Some users hook their pushrod close to a servo's shaft, or at an odd angle, and this horn is for them: 1.2 mm wire, starting 8 mm or less from the axis, on four sides, with a choice of holes on each. It pushes by hand onto a 25-ridge spline, 5.9 mm over the crests, 5.4 in the roots and 3.4 long, and is kept on by a 2.2 x 8 mm screw with a 4.7 mm flange, driven into a hole 7.8 mm deep in the spline's end. The case's top face lies 3.5 mm below the end of the spline. The servo stalls at up to 0.62 N m; one goes in every bag, 200,000 a year.

A round plate offers holes all round without weak arms. It is 21 mm across and 2.2 thick, with four rows of three 1.4 mm holes; the middle hole of each row lies 7.3 mm out and the outer two 8.1. At 7.3 mm the wire pushes with 620 / 7.3 = 85 N. A shallow ejector mark leaves the hole 2.1 mm deep there, so its wall sees 34 MPa, which nylon bears.

Unfilled nylon is tough and gives a little, so the socket can be 0.03 mm smaller than the spline and still go on by thumb. It is 3.1 mm deep, which leaves 0.4 mm between hub and case. A 1.2 mm floor carries the screw's flange, and the screw then reaches 6.8 mm into its 7.8 mm hole. The horn parts at its flat face.

The model, in CadQuery:

```python
"""Disc horn, drawn hub up with its flat face on z = 0; on the servo it is turned over, hub toward the case."""

from math import cos, pi, radians, sin, tan
import cadquery as cq

DRAFT = 0.5
SPLINE_TEETH, SPLINE_D, SPLINE_ROOT = 25, 5.9, 5.4  # 25T standard servo spline
SPLINE_GRIP = 0.03  # the socket is so much smaller across: a thumb's push
HORN_THICK, HORN_HOLE, HUB_D, HUB_EDGE, HUB_BLEND = 2.2, 1.4, 8.9, 0.6, 0.5
EJECTOR_D = 3.4
EJECTOR_DEPTH = 0.1
SOCKET_DEPTH, HUB_FLOOR, HORN_SCREW_HOLE, HORN_RECESS_D = 3.1, 1.2, 2.5, 5.4
DISC_D, DISC_HEIGHT, DISC_ROW_R, DISC_ROW_PITCH = 21, 5.5, 7.3, 3.5


def polar(r, angle):
    return (r * cos(angle), r * sin(angle))


def serration(plane, teeth, tip_d, root_d):
    """Rounded ridges round a shaft."""
    quarter, mid_r = pi / teeth / 2, (tip_d + root_d) / 4
    outline = plane.moveTo(*polar(mid_r, -quarter))
    for k in range(teeth):
        a = 4 * quarter * k
        outline = outline.threePointArc(polar(tip_d / 2, a), polar(mid_r, a + quarter))
        outline = outline.threePointArc(polar(root_d / 2, a + 2 * quarter), polar(mid_r, a + 3 * quarter))
    return outline.close()


def horn_hub(base_z, height):
    """The hub, standing on the plate: a drafted round boss."""
    top_r = HUB_D / 2 - (height - base_z) * tan(radians(2 * DRAFT))
    return (
        cq.Workplane("XZ")
        .polyline([(0, base_z), (HUB_D / 2, base_z), (top_r, height), (0, height)])
        .close()
        .revolve(360, (0, 0), (0, 1))
    )


def horn_bore(height):
    """What is taken out of a hub: spline socket with its lead-in, screw hole and recess for the screw's head."""
    socket = serration(
        cq.Workplane("XY").workplane(offset=height - SOCKET_DEPTH),
        SPLINE_TEETH,
        SPLINE_D - SPLINE_GRIP,
        SPLINE_ROOT - SPLINE_GRIP,
    ).extrude(SOCKET_DEPTH)
    lead_in = cq.Solid.makeCone(
        SPLINE_D / 2 + 0.1, SPLINE_ROOT / 2 - 0.05, 0.4, cq.Vector(0, 0, height), cq.Vector(0, 0, -1)
    )
    screw_hole = cq.Workplane("XY").circle(HORN_SCREW_HOLE / 2).extrude(height)
    recess = cq.Workplane("XY").circle(HORN_RECESS_D / 2).extrude(height - SOCKET_DEPTH - HUB_FLOOR)
    return socket.union(lead_in).union(screw_hole).union(recess)


holes = (
    cq.Workplane("XY")
    .rarray(2 * DISC_ROW_R, DISC_ROW_PITCH, 2, 3)
    .circle(HORN_HOLE / 2)
    .extrude(HORN_THICK)
    .union(
        cq.Workplane("XY")
        .rarray(DISC_ROW_PITCH, 2 * DISC_ROW_R, 3, 2)
        .circle(HORN_HOLE / 2)
        .extrude(HORN_THICK)
    )
)

# What the ejector sleeves take out round the middle hole of each row
ejector_rings = (
    cq.Workplane("XY")
    .workplane(offset=HORN_THICK)
    .polarArray(DISC_ROW_R, 0, 360, 4)
    .circle(EJECTOR_D / 2)
    .extrude(-EJECTOR_DEPTH)
)

horn = (
    cq.Workplane("XY")
    .circle(DISC_D / 2)
    .extrude(HORN_THICK)
    .cut(holes)
    .cut(ejector_rings)
    .union(horn_hub(HORN_THICK, DISC_HEIGHT))
)
# the hub's foot is blended into the plate, its top edge rounded
horn = (
    horn.edges()
    .filter(lambda e: e.geomType() == "CIRCLE" and abs(e.radius() - HUB_D / 2) < 1e-4)
    .fillet(HUB_BLEND)
)
horn = horn.faces(">Z").edges().fillet(HUB_EDGE)

result = horn.cut(horn_bore(DISC_HEIGHT))
```
